- At the end of each drone arm, hold the motor's lid on the arm tube and house the speed controller and a lamp. 12,000 a year.
- Datum: where rotor axis (z) and tube axis (x, outward) cross.
- Tube: carbon, 40 mm outside, ending at x 23.6. A rubber bung with a 3 mm flange closes its end and needs a stop at x 26.
- Lid: x -80 to 46, y ±36, corners 9, underside at z 38. Four 8 mm feet reach 2.2 mm lower at (±30, ±29.5) and are tapped M4. A 1.5 mm sponge gasket lies under the lid.
- Controller: x -75 to 8, 44 wide, z 24 to 36. It must shed its heat. Controller and lamp are potted, IP67.
- Lens: 36.7 mm spigot with a 1.5 mm O-ring on the face at x 54; M3 screw at z -33.
- Leads pass from tube to controller.
- Loads: 216 N along the rotor axis, 10 N m about it. The pod must not turn on the tube.
- Spray and washing, IP65.

The controller needs a heat path and a sheltered room, and the tube needs a stiff clamp. One A380 die casting does all three.

The tray has 2.2 mm walls and a rim at z 37, which leaves 1 mm for the gasket, a squeeze of a third. Seats at z 35.8 stop the lid's feet, so the screws can't crush it. The controller lies on a metal plinth over the barrel.

The barrel is 47 mm outside and bored to 40.1 mm for the tube. Two M4 pinch screws close a slit under it. The slit ends at x 22 in a cross slot, short of the stop at 26, so the lamp's chamber stays shut. Friction alone might let the pod creep round, so two 4.1 mm holes a side take rivets.

Beyond the stop an opening leads the cables up into the tray. The O-ring's seat has a 20° mouth, so the ring isn't cut. A 2 mm hole drains condensation. It stands open, and the lamp's chamber opens into the tray, so a jet from below can wet both: the room itself isn't IP65. The potted controller and lamp, each IP67, bear that, but the plugs of the motor's leads must be sealed in glue-lined sleeve.

The model, in FreeCAD:

```python
"""Pod base."""

import math

import FreeCAD as App
import Part
from FreeCAD import Vector

DRAFT = 0.6  # degrees, in the clamp's slit
CAST_DRAFT = 1.5  # degrees, on most of the cast faces
TUBE_D = 40
TRAY_X, TRAY_HALF, TRAY_R, TRAY_Z, TRAY_WALL = (-80, 46), 36, 9, (14, 38), 2.2
BARREL_D, BARREL_X, BARREL_NOSE, TUBE_STOP, CHAMBER_D, POD_BORE = 47, (-40, 54), 44, 26, 37, 40.1
PINCH_X, PINCH_Z, PINCH_HALF, PINCH_LUG, SLIT = (-20, 6), -31, 7.5, (-30, 22), 2.4
WINDOW_X, BARREL_RIBS = (-22, 16), (-30, 26)
POD_WEEP = (42, 2)  # under the lamp's chamber, for what condenses there
RIVET_X, RIVET_SEAT, RIVET_HOLE = (-10, 4), 24, 4.1  # two rivets a side clock the pod on its tube
LID_GAP = 1
FOOT_D, FOOT_PLAY, FOOT_Z = 8, 0.3, 35.8  # the lid's four feet locate it in the tray, and set the gasket's squeeze
CONTROLLER_END = 8
LENS_RING_SEAT = (39.1, 2.3)
LENS_LEAD_IN = (1, 20)  # length and angle of the seat's mouth, to ISO 3601-2
MOUNT_SCREWS = [(x, y) for x in (-30, 30) for y in (-29.5, 29.5)]
LENS_SCREW_Z = -33


def lean(length, degrees=DRAFT):
    return abs(length) * math.tan(math.radians(degrees))


def rod(a, b, d, d_end=None):
    """A cylinder or cone from a to b."""
    start = Vector(*a)
    way = Vector(*b) - start
    if d_end in (None, d):
        return Part.makeCylinder(d / 2, way.Length, start, way)
    return Part.makeCone(d / 2, d_end / 2, way.Length, start, way)


def peg(a, b, d, degrees=DRAFT):
    """A drafted boss or core pin, d across at a."""
    return rod(a, b, d, d - 2 * lean((Vector(*b) - Vector(*a)).Length, degrees))


def brick(x0, x1, y0, y1, z0, z1):
    return Part.makeBox(x1 - x0, y1 - y0, z1 - z0, Vector(x0, y0, z0))


def oblong(plan, z, inset=0):
    """The outline of a plan (x0, x1, y0, y1, corner radius) at level z, moved inwards by the inset."""
    x0, x1 = min(plan[:2]) + inset, max(plan[:2]) - inset
    y0, y1 = min(plan[2:4]) + inset, max(plan[2:4]) - inset
    if not plan[4]:
        return Part.makePolygon([Vector(x, y, z) for x, y in [(x1, y0), (x1, y1), (x0, y1), (x0, y0), (x1, y0)]])
    r = plan[4] - inset
    edges, last = [], Vector(x1, y0 + r, z)
    centres = [(x1 - r, y1 - r), (x0 + r, y1 - r), (x0 + r, y0 + r), (x1 - r, y0 + r)]
    for i, (x, y) in enumerate(centres):
        angles = [math.radians(90 * i + turn) for turn in (0, 45, 90)]
        a, middle, b = [Vector(x + r * math.cos(t), y + r * math.sin(t), z) for t in angles]
        edges += [Part.LineSegment(last, a).toShape(), Part.Arc(a, middle, b).toShape()]
        last = b
    return Part.Wire(edges)


def prism(plan, start, end, draft):
    """The plan extruded from one level to another; draft narrows it on the way."""
    return Part.makeLoft([oblong(plan, start), oblong(plan, end, lean(end - start, draft))], True, True)


TRAY_RIM = TRAY_Z[1] - LID_GAP


def tray_plan(inset=0):
    return (TRAY_X[0] + inset, TRAY_X[1] - inset, inset - TRAY_HALF, TRAY_HALF - inset, TRAY_R - inset)


def pod_room():
    """The tray for the speed controller, and the way down to the tube."""
    room = prism(tray_plan(TRAY_WALL), TRAY_RIM, TRAY_Z[0] + TRAY_WALL, CAST_DRAFT)
    bosses = [prism((x - 6.4, x + 6.4, y - math.copysign(6.4, y), 1.5 * y, 6.2), 10, TRAY_RIM + 1, CAST_DRAFT) for x, y in MOUNT_SCREWS]
    for solid in [rod((-90, 0, 0), (60, 0, 0), BARREL_D), prism((-90, CONTROLLER_END, -12, 12, 0), 15, 24, 10)] + bosses:
        room = room.cut(solid)
    return room.fuse(prism((TUBE_STOP + 1, 42.5, -13, 13, 3), 30, 10, CAST_DRAFT))


def pod_windows(side):
    """Two windows in the clamp, and the seats of rivets and pinch screws."""
    windows = [prism((x - 2.8, x + 2.8, -9, 6, 2.4), -side * 26, -side * 15, 2).rotated(Vector(0, 0, 0), Vector(1, 0, 0), 90) for x in WINDOW_X]
    windows += [peg((x, side * 26, 0), (x, side * RIVET_SEAT, 0), 9, CAST_DRAFT) for x in RIVET_X]
    return windows + [peg((x, side * 26, PINCH_Z), (x, side * (PINCH_HALF - 0.5), PINCH_Z), 9.4, 2) for x in PINCH_X]


def slit_outline(z):
    """The slit at level z; its draft rounds the two inner corners more and more, from nothing at z = -41."""
    half, end = SLIT / 2 + 0.3, PINCH_LUG[1]
    step, d = end - 2 * half, lean(z + 41)
    k = d * math.sqrt(0.5)
    start = BARREL_X[0] - 5 + d
    points = [
        (step, half - d), (start, half - d), (start, d - half), (step, d - half),
        (step + d, -half), (step + d, d - 13), (end - d, d - 13), (end - d, 13 - d), (step + d, 13 - d), (step + d, half),
    ]
    p = [Vector(x, y, z) for x, y in points]
    edges = [Part.LineSegment(p[i], p[i + 1]).toShape() for i in range(3)]
    edges.append(Part.Arc(p[3], Vector(step + k, k - half, z), p[4]).toShape())
    edges += [Part.LineSegment(p[i], p[i + 1]).toShape() for i in range(4, 9)]
    edges.append(Part.Arc(p[9], Vector(step + k, half - k, z), p[0]).toShape())
    return Part.Wire(edges)


def pod_slit():
    """A cross slot frees the clamp short of the tube's end, so that the lamp's chamber stays shut."""
    return Part.makeLoft([slit_outline(-40.5), slit_outline(-12)], True, True)


def tube_relief(end=-90):
    """The tube's way in, under the tray, and the bore's lead-in."""
    mouth = (BARREL_X[0], 0, 0)
    return peg(mouth, (end, 0, 0), TUBE_D + 1.6, -1).fuse(rod(mouth, (BARREL_X[0] + 4, 0, 0), TUBE_D + 1.6, TUBE_D - 0.8))


def lamp_chamber():
    mouth, (seat, depth), (lead, angle) = (BARREL_X[1], 0, 0), LENS_RING_SEAT, LENS_LEAD_IN
    lead_in = peg((BARREL_X[1] - lead, 0, 0), mouth, seat, -angle)
    chamber = peg(mouth, (TUBE_STOP - 1, 0, 0), CHAMBER_D, 1)
    return chamber.fuse(peg((BARREL_X[1] - lead, 0, 0), (BARREL_X[1] - depth, 0, 0), seat, 1)).fuse(lead_in)


def pod_blank():
    r = BARREL_D / 2
    pod = prism(tray_plan(), TRAY_RIM, TRAY_Z[0], CAST_DRAFT)
    nose = (BARREL_NOSE, 0, 0)
    solids = [rod((BARREL_X[0], 0, 0), nose, BARREL_D), peg(nose, (BARREL_X[1], 0, 0), BARREL_D, CAST_DRAFT)]
    flanks = [(-r, 0), (r, 0), (r + 0.4, TRAY_Z[0] + 1), (-r - 0.4, TRAY_Z[0] + 1), (-r, 0)]
    face = Part.Face(Part.makePolygon([Vector(BARREL_X[0], y, z) for y, z in flanks]))
    solids.append(face.extrude(Vector(BARREL_NOSE - BARREL_X[0], 0, 0)))
    # the rivets' pad and the ribs down the barrel, the pinch lug and the lens screw's lug
    ribs = [(sum(RIVET_X) / 2, 12.8)] + [(x, 2) for x in BARREL_RIBS]
    solids += [prism((x - half, x + half, -RIVET_SEAT - 0.9, RIVET_SEAT + 0.9, 0), TRAY_Z[0] + 1, -11, CAST_DRAFT) for x, half in ribs]
    solids.append(prism((PINCH_LUG[0], PINCH_LUG[1] - 1, -PINCH_HALF - 0.5, PINCH_HALF + 0.5, 2), -20, -40, CAST_DRAFT))
    solids.append(prism((BARREL_X[1] - 8, BARREL_X[1] + 4, -4.2, 4.2, 2), -20, LENS_SCREW_Z - 4.5, CAST_DRAFT))
    for solid in solids:
        pod = pod.fuse(solid)
    pod = pod.removeSplitter()

    # the barrel's two ends
    foot = BARREL_X[0] + lean(TRAY_Z[0] + 30, CAST_DRAFT)
    end = [(-60, -30), (foot, -30), (BARREL_X[0], TRAY_Z[0]), (-60, TRAY_Z[0]), (-60, -30)]
    face = Part.Face(Part.makePolygon([Vector(x, -25, z) for x, z in end]))
    cuts = [brick(BARREL_X[1], BARREL_X[1] + 10, -40, 40, -50, 50), face.extrude(Vector(0, 50, 0))]

    cuts += [pod_room(), pod_slit(), tube_relief(), lamp_chamber()]
    for x, y in MOUNT_SCREWS:
        cuts += [peg((x, y, FOOT_Z), (x, y, TRAY_Z[0]), 5.2, 0.8), peg((x, y, FOOT_Z), (x, y, TRAY_RIM), FOOT_D + FOOT_PLAY, -5)]
    for solid in cuts + pod_windows(1) + pod_windows(-1):
        pod = pod.cut(solid)
    return pod


pod = pod_blank()
holes = [rod((BARREL_X[0] - 1, 0, 0), (TUBE_STOP, 0, 0), POD_BORE)]
for x in PINCH_X:
    holes += [rod((x, -10, PINCH_Z), (x, 0, PINCH_Z), 4.5), rod((x, 0, PINCH_Z), (x, 10, PINCH_Z), 4)]
holes += [rod((x, -RIVET_SEAT, 0), (x, RIVET_SEAT, 0), RIVET_HOLE) for x in RIVET_X]
holes += [rod((BARREL_X[1], 0, LENS_SCREW_Z), (BARREL_X[1] - 10, 0, LENS_SCREW_Z), 3), rod((POD_WEEP[0], 0, 0), (POD_WEEP[0], 0, -BARREL_D), POD_WEEP[1])]
for hole in holes:
    pod = pod.cut(hole)

result = pod.removeSplitter()
Part.show(result)
```
